The front guard of a travelling machine arm has two uprights of 60 x 60 mm tube. Crosspieces between them carry panels on the operator's side. There are three levels, and I want the same piece at each: 450 a year.

Datum: the inner face of the first upright, and the crosspiece's own mid-height. The second upright's face is 765 mm away. The panels lie flat against the uprights' outer faces, so the crosspiece must be flush there.

Two panels meet at mid-height. Each is held by five M5 screws, at 42.5, 212.5, 382.5, 552.5 and 722.5 mm. The lower panel's row is 20 mm below mid-height, the upper panel's 20 mm above. The panels come off for cleaning, from outside only.

People lean on the guard: allow 500 N at mid-span. It is welded, painted and shaken by every start and stop.

Square tube of 60 x 60 x 3 mm matches the uprights, so its face is flush with theirs and its ends weld on squarely. I saw it to 765 mm from S235.

500 N in the middle gives 500 x 765 / 4 = 95,600 N mm. The middle pair of 7 mm screw holes lies just there, in the outer wall, and leaves the tube a modulus of 10,100 mm³, so the stress is 9.5 N/mm². That is far more than strong enough; the size comes from the flush face and from the need for two screw rows.

A 3 mm wall holds fewer than four turns of an M5 thread, too little for panels that come off often. The screws' ten positions are therefore drilled 7 mm, for rivet nuts, which can be set from outside in a closed tube.

The holes go through the outer wall only, in two rows 40 mm apart. Every piece gets both rows, although one level may use a single row. One drilling jig then serves all three, and they cannot be mixed up.

The part in FreeCAD (millimetres):

```python
"""Guard rail."""

import FreeCAD as App
import Part
from FreeCAD import Vector


GUARD_TUBE = (60, 60, 3)
GUARD = {"ys": (4375, 5200)}
PANE_Y = (4350, 5225)
RAIL_HOLES = 20
RIVET_NUT = {"d": 7}


def hole(body, points, inward, d, depth):
    """Round holes into the faces on which the places lie."""
    return body.cut([Part.makeCylinder(d / 2, depth, point, inward) for point in points])


def rounded_bar(w, h, radius, length):
    """A bar along z, centred on the z axis, with its long edges rounded."""
    bar = Part.makeBox(w, h, length, Vector(-w / 2, -h / 2, 0))
    long_edges = [e for e in bar.Edges if abs(e.CenterOfMass.z - length / 2) < 1e-6]
    return bar.makeFillet(radius, long_edges)


def box_tube(section, length):
    """A hot-finished hollow section, EN 10210."""
    w, h, wall = section
    outer = rounded_bar(w, h, 1.5 * wall, length)
    inner = rounded_bar(w - 2 * wall, h - 2 * wall, 0.5 * wall, length)
    return outer.cut(inner)


GUARD_SPAN = GUARD["ys"][1] - GUARD["ys"][0] - GUARD_TUBE[1]
GUARD_Y0 = GUARD["ys"][0] + GUARD_TUBE[1] / 2
PANE_YS = [sum(PANE_Y) / 2 + 170 * k for k in range(-2, 3)]


def make_guard_rail():
    """All three rails take the same holes. Drawn on end: z runs along the rail from the first upright's face, y is up in the guard, and -x faces outward."""
    tube = box_tube(GUARD_TUBE, GUARD_SPAN)
    points = [Vector(-GUARD_TUBE[0] / 2, z, y - GUARD_Y0) for y in PANE_YS for z in (-RAIL_HOLES, RAIL_HOLES)]
    return hole(tube, points, Vector(1, 0, 0), RIVET_NUT["d"], GUARD_TUBE[2])


result = make_guard_rail()
Part.show(result)
```
